The last gear of a toy's wheel drive sits on a 4 mm steel axle, plain under the gear and knurled only under the wheel, and turns it at 125 rpm, 8:3 slower than a 12-tooth pinion of module 0.5, 20 degrees and +0.3 profile shift, whose axis is 11.1 mm away. With z = 0 in the gear case's middle plane, the pinion's teeth run from −5.6 to 0.8 mm; just above them, up to 3.6 mm, a larger wheel on the same pin passes 4.0 mm from the axle's axis, and the case leaves 5.9 mm each way. A 5.4 mm collar on the axle stands at −5.75 mm in left drives and at +5.75 mm in right ones; the gear must bear 0.43 N m when a child forces the wheel, and 200,000 a year are needed for both sides.

8:3 on 12 teeth makes 32 teeth, with a pitch radius of 8 mm. A forced wheel loads them with 0.43 N m / 8 mm = 54 N, so I use nearly all of the pinion's length: the teeth are 5.6 mm wide, from −5.4 to 0.2 mm, and stay 0.6 mm below the larger wheel.

That wheel also limits the hub. At 7.4 mm across, it clears the passing teeth by 0.3 mm. It reaches 5.75 mm to each side of the middle plane, so the same gear meets the collar in left and right drives.

Acetal, injection moulded, runs quietly and wears little. A solid body this wide would sink and pull the teeth out of round, so a groove leaves a 2.4 mm web between a rim and a hub wall of about 1.7 mm each. The bore is 3.92 mm, a press on the plain 4 mm axle, with a lead-in at both ends. With acetal's 2,800 MPa, 0.08 mm of interference presses the hub on the axle with about 26 MPa; at a friction of 0.2, over 10.9 mm of length, that holds 1.4 N m. Creep may take half of it. The 0.7 N m left still exceeds 0.43 N m, as long as axle and bore keep at least 0.05 mm of interference.

The model, in CadQuery:

```python
"""Axle gear. Its teeth are wide enough to bear 0.43 N m, at which a tyre slides under a child's hand. Its hub fits the axle's collar either way round."""

from math import acos, cos, degrees, pi, radians, sin, tan
import cadquery as cq

DRAFT = 0.6  # degrees, on hub and groove
SLOPE = tan(radians(DRAFT))
AXLE_D = 4


def polar(r, angle):
    return r * cos(radians(angle)), r * sin(radians(angle))


def turned(points):
    """A profile of (radius, height) turned about the Z axis."""
    return cq.Workplane("XZ").polyline(points).close().revolve(360, (0, 0), (0, 1))


MODULE = 0.5
PRESSURE = 20
SHIFT = 0.3
BACKLASH = 0.06
GEAR_PRESS = 0.08
AXLE_TEETH = 32


def tip_r(teeth, shift=-SHIFT, module=MODULE):
    return module * (teeth / 2 + 1 + shift)


THIN_HALF = 5.9
AXLE_HUB, AXLE_TEETH_Z = (7.4, THIN_HALF - 0.15), (-5.4, 0.2)  # of the axle's gear: its hub across and to each side of the case's seam, and its teeth


def spur(teeth, low, high, shift, module=MODULE):
    """Involute teeth, the first of them on +x."""
    pitch = module * teeth / 2
    base, root, tip = pitch * cos(radians(PRESSURE)), pitch - module * (1.25 - shift), tip_r(teeth, shift, module)
    involute = lambda r: degrees(tan(a := acos(min(base / r, 1))) - a)
    half = lambda r: degrees((pi * module / 2 + 2 * shift * module * tan(radians(PRESSURE)) - BACKLASH) / 2 / pitch) + involute(pitch) - involute(r)
    radii = (root, (root + tip) / 2, tip)
    profile = cq.Workplane("XY", origin=(0, 0, low)).moveTo(*polar(root, -half(root)))
    for k in range(teeth):
        up, down, onward = ([polar(r, 360 * n / teeth + s * half(r)) for r in radii] for n, s in ((k, -1), (k, 1), (k + 1, -1)))
        profile = profile.threePointArc(up[1], up[2]).lineTo(*down[2]).threePointArc(down[1], down[0]).lineTo(*onward[0])
    return profile.close().extrude(high - low)


(hub, half), d = AXLE_HUB, AXLE_D - GEAR_PRESS
web = AXLE_TEETH_Z[1] - 2.4
groove_r = (hub + 3.6) / 2
hub_end_r = hub / 2 - SLOPE * half

groove = turned([(0, web), (groove_r, web), (groove_r + SLOPE * half, web - half), (0, web - half)])
post = turned([(0, -half), (hub_end_r, -half), (hub / 2, 0), (hub_end_r, half), (0, half)])

result = (
    spur(AXLE_TEETH, *AXLE_TEETH_Z, -SHIFT)
    .cut(groove)  # leaves a web between hub and rim
    .union(post)
    .faces(">Z")
    .workplane(origin=(0, 0, 0))
    .hole(d)
    .faces("<Z or >Z")
    .edges(cq.selectors.RadiusNthSelector(0))
    .chamfer(0.3)
)
```
